We need 600,000 moving contact arms a year, three for each 100 A breaker. The arm carries the current from its contact tip to a flexible braid, and swings open through a stack of slotted steel plates.

Measure from the pivot, with the contact closed; forward is toward the tip. The pivot is a 3 mm grooved pin pressed into the arm, which turns in a plastic crossbar. The silver tip, 3 mm wide, 6 mm long and 1.5 mm thick, is brazed underneath, centred 33.5 mm forward with its back 4 mm below the pivot. The braid, 8 x 3 mm, is brazed on top of the tail, from 6.5 to 12.5 mm behind.

A spring pushes up under the tail with 41 N, 7.5 mm behind the pivot, giving 41 × 7.5/33.5 = 9 N at the tip. In a fault the arm is blown open by up to 17°.

The crossbar's slot is 3.24 mm wide at its narrowest. The steel plates leave 39.8 mm in front of the pivot.

The arm is a conductor first and a lever second, so it is copper, blanked flat and silver plated. No bends are needed: the strip stands on edge, which puts its depth in the direction of the spring's load and keeps it narrow for the slots.

It is 3 mm thick, as wide as the tip. The front is 7 mm deep, 4.8 A/mm² at 100 A. The tail is 5.5 mm deep, 6.1 A/mm².

The pivot hole would cut the current path, so the arm swells there to an eye 8 mm high. That leaves 5 x 3 = 15 mm² of copper, or 6.7 A/mm². The spring's moment at this place, 41 × 7.5 = 308 N·mm, gives only about 10 MPa.

The hole is 3 mm, so that the pin's raised grooves bite and the pin cannot wander toward the next pole. The arm ends 38.2 mm in front of the pivot, just beyond the tip and clear of the plates.

CAD program (OpenSCAD, mm):

```openscad
// Contact arm.

$fn = 96;

BAR = [-9.5, 13];
ARM = BAR + [3, 8];
PIN = 3;
CONTACT_Y = 27;
TIP_L = 6;
ARM_T = 3;
ARM_R = 4;
TAIL_Y = -12.5;
TAIL_UNDER = -2.5;
TAIL_TOP = 3;
eps = 0.01;

function unit(v) = v / norm(v);

// The arc that rounds corner p between its neighbours a and b, counterclockwise.
function arc(a, p, b, r) =
    let (
        u = unit(a - p),
        v = unit(b - p),
        angle = acos(u * v),
        centre = p + unit(u + v) * r / sin(angle / 2),
        start = atan2(-u[1], -u[0]) - 90,
        sweep = 180 - angle,
        steps = ceil($fn * sweep / 360)
    )
    [for (i = [0 : steps]) centre + r * [cos(start + sweep * i / steps), sin(start + sweep * i / steps)]];

// A counterclockwise polygon; the third number rounds that corner.
module outline(corners) {
    n = len(corners);
    points = [for (c = corners) [c[0], c[1]]];
    polygon([
        for (i = [0 : n - 1])
            each corners[i][2] > 0
                ? arc(points[(i + n - 1) % n], points[i], points[(i + 1) % n], corners[i][2])
                : [points[i]]
    ]);
}

// A side view (y, z), extruded straight across the poles.
module across(start, end) {
    rotate([90, 0, 90])
        translate([0, 0, start])
            linear_extrude(end - start)
                children();
}

end = CONTACT_Y - ARM[0] + TIP_L / 2;

module blank() {
    outline([
        [TAIL_Y, TAIL_UNDER, 0.5],
        [0, TAIL_UNDER, 0],
        [0, -ARM_R, 0],
        [end + 0.5, -ARM_R, 1],
        [end + 2, 1, 1.5],
        [end - 3, TAIL_TOP, 3],
        [TAIL_Y, TAIL_TOP, 0.5]
    ]);
    translate([0, -0.1])
        circle(d = 2 * ARM_R);
}

difference() {
    across(-ARM_T / 2, ARM_T / 2)
        blank();
    across(-ARM_T / 2 - eps, ARM_T / 2 + eps)
        circle(d = PIN);
}
```
